Please design the part that holds a flooded motor in the middle of a thruster's duct. Datum: centre of the stator's rear face, z toward the duct's mouth, mm.

- Stator: bore 12, from z 0 to 24, bonded on.
- Shaft: 5 mm, in two bushes of 7 mm outside diameter, flanges at z 24 and z −14.
- Turning parts: motor bell, 42 across, down to z 2; propeller hub, 47 across, down to z 0. The blades run 1 mm from the duct, so the shaft must stay square.
- Duct: bore 87 at the blades; three seats facing the tail at z −16, radius 46.4, 120° apart, the first on +x, in slots 7.3 mm wide, for 2.2 mm screws.
- Tail cap: 48 across, joint at z −14, two 2.9 mm thread-forming screws at (0, ±15).
- Motor lead: leaves toward the tail near (15, 0); its 13 mm plug must pass.

Thrust is 45 N either way, torque 0.7 N m. Sea water flows through. Quantity: 480 a year.

Thrust and torque must go from a thin central tube out to three seats, with water free to pass. That means struts, a cup and a tube in one piece, which powder printing in PA12 makes without tools. Only the 7 mm bush seat is reamed, in a jig, because it sets the shaft's line.

The tube is 11.7 mm across where the stator slides on, and has a shoulder at z 0. A cup 48 mm across with a 3 mm floor joins it to three struts 4 mm thick. Each strut takes 15 N at about 21 mm; where it leaves the cup it is 10.5 mm deep and sees about 4.3 MPa, and 4 MPa more from the torque.

The plug needs a 13.8 mm hole, which cuts the floor right through from tube to wall. Four 3 mm ribs therefore tie the tube to the cup: one on each side of the hole, and two in line with struts. Each has a drain at its foot. Two pillars take the tail cap's screws, and a thin ring joins the struts.

The part in OpenSCAD (millimetres):

```openscad
// Motor base. The brief's datum, the stator's rear face, lies at z = -56 here.

$fn = 96;
eps = 0.01;

SIDES = [-1, 1];
PILOT = 2.3;
GAP = 0.3;  // the stator's play on the tube, in diameter
THROAT_R = 43.5;
POD_R = 24;
TAIL_RING_R = 35;
FOOT_R = 46.4;
FOOT_Z = -72;
FOOT_T = 4.5;
STATOR_TOP = -32;
STATOR_END = -56;
TUBE_R = 6;
HUB_END = -70;
CAP_SCREW_R = 15;
BUSH_SEAT = 7;
LEAD_D = 4.5;
LEAD_R = 13;
HUB_WAY = [15, 13.8];  // radius and size of the plug's hole in the motor base
HUB_RIBS = [-120, -45, 45, 120];  // at two struts, and on both sides of that hole
HUB_RIB_T = 3;
HUB_RIB_Z = [HUB_END + 3, STATOR_END - 1.5];
HUB_RIB_DRAIN = 4;

module hub() {
    rotate_extrude()
        polygon([
            [BUSH_SEAT / 2, HUB_END],
            [POD_R, HUB_END],
            [POD_R, STATOR_END - 1],
            [POD_R - 2, STATOR_END - 1],
            [POD_R - 2, HUB_END + 3],
            [TUBE_R + 2, HUB_END + 3],
            [TUBE_R + 2, STATOR_END],
            [TUBE_R - GAP / 2, STATOR_END],
            [TUBE_R - GAP / 2, STATOR_TOP - 0.5],
            [TUBE_R - 0.5, STATOR_TOP],
            [BUSH_SEAT / 2, STATOR_TOP]
        ]);
}

module strut() {
    rotate([90, 0, 0])
        linear_extrude(height = 4, center = true)
            polygon([
                [POD_R - 1, STATOR_END - 2],
                [POD_R - 1, HUB_END + 0.5],
                [POD_R + 1, HUB_END + 0.5],
                [TAIL_RING_R + 2, FOOT_Z - FOOT_T],
                [THROAT_R + 1, FOOT_Z - FOOT_T],
                [THROAT_R + 1, FOOT_Z],
                [THROAT_R - 0.5, FOOT_Z],
                [THROAT_R - 2, FOOT_Z + 5]
            ]);
}

module tail_ring() {
    translate([0, 0, FOOT_Z - 1])
        rotate_extrude($fn = 192)
            translate([TAIL_RING_R, 0])
                circle(r = 1.1, $fn = 48);
}

// ribs hold the stator's tube square, so that the propeller keeps its tip gap; water drains under them
module rib() {
    low = HUB_RIB_Z[0];
    top = HUB_RIB_Z[1];
    rotate([90, 0, 0])
        linear_extrude(height = HUB_RIB_T, center = true)
            difference() {
                polygon([[TUBE_R, low], [POD_R - 1, low], [POD_R - 1, top], [TUBE_R, top]]);
                translate([LEAD_R, low])
                    circle(d = HUB_RIB_DRAIN);
            }
}

difference() {
    union() {
        hub();
        for (angle = [0, 120, 240])
            rotate([0, 0, angle]) {
                strut();
                translate([FOOT_R, 0, FOOT_Z - FOOT_T])
                    cylinder(r = 3.5, h = FOOT_T);
            }
        tail_ring();
        for (s = SIDES)
            translate([0, s * CAP_SCREW_R, HUB_END])
                cylinder(r = 3.3, h = 11);
        for (angle = HUB_RIBS)
            rotate([0, 0, angle])
                rib();
    }

    // screw holes in the feet
    for (angle = [0, 120, 240])
        rotate([0, 0, angle])
            translate([FOOT_R, 0, FOOT_Z - FOOT_T - eps])
                cylinder(r = 1.3, h = FOOT_T + 2 * eps);

    // pilot holes of the cap screws
    for (s = SIDES)
        translate([0, s * CAP_SCREW_R, HUB_END - eps])
            cylinder(d = PILOT, h = 9 + eps);

    // the way of the lead and its plug, and a drain
    for (way = [HUB_WAY, [-LEAD_R, LEAD_D + 1.2]])
        translate([way[0], 0, HUB_END - eps])
            cylinder(d = way[1], h = 4 + eps);
}
```
